A pallet wrapper's lift chain runs inside its hollow mast, and fitters join the chain's ends through a hand hole in the left wall. Please design what closes that hole.

The opening is 110 wide and 170 high with corners of 20, in a flat wall 3 mm thick. From the opening's middle, the wall stays flat for 89 to the rear and 89 to the front. It has four M4 threads, 66 to each side and 74 up and down. Inside, screws may stand out by 2 at most.

The closure keeps fingers off a moving chain and must hold a push of 100 N in its middle. It is opened only for chain work, indoors, by people with bare hands. Yearly need: 400.

A flat lid is enough, as the wall round the hole is flat and the lid seldom comes off. It is 154 by 192, which laps the opening by 22 at the sides, where the screws are, and by 11 above and below. Each screw then sits 11 from the opening and 11 from the lid's edge. At the sides 12 of flat wall remain.

Laser-cut S235, 2 mm thick, is stiff enough: taken as a strip 170 wide over the 132 between screws, it gives about 0.2 mm under 100 N. M4 by 6 screws pass the lid and the wall and stand out 1 inside.

The holes are 4.5 and the corners have a radius of 10. Tumbling takes the sharp edges off before powder coating.

The part in OpenSCAD (millimetres):

```openscad
// Hatch, drawn where it sits on the machine: x is to the machine's right, y forward, z up from the floor.
//
// The opening's middle is at y = -25, z = 1335, and the wall's outer face at x = -97.

$fn = 96;

MAST_HALF = 97;
// a hand hole in the left wall for the chain's links
HATCH_AT = [-25, 1335];
HATCH = [110, 170];
HATCH_LAP = 22;
HATCH_T = 2;
HATCH_R = 10;
SCREW_D = 4.5;
SIDES = [1, -1];

HATCH_SCREWS = [
    for (a = SIDES, b = SIDES)
        HATCH_AT + [a * (HATCH[0] + HATCH_LAP) / 2, b * (HATCH[1] - HATCH_LAP) / 2]
];

// Stands a sketch up with y and z at that x; it is extruded towards +x.
module side(x) {
    translate([x, 0, 0]) rotate([90, 0, 90]) children();
}

module rounded_rectangle(size, r) {
    offset(r = r) square([size[0] - 2 * r, size[1] - 2 * r], center = true);
}

// Round holes in a sketch.
module holes(places, d) {
    for (p = places) translate(p) circle(d = d);
}

module hatch() {
    side(-MAST_HALF - HATCH_T)
        linear_extrude(height = HATCH_T)
            difference() {
                translate(HATCH_AT)
                    rounded_rectangle([HATCH[0] + 2 * HATCH_LAP, HATCH[1] + HATCH_LAP], HATCH_R);
                holes(HATCH_SCREWS, SCREW_D);
            }
}

hatch();
```
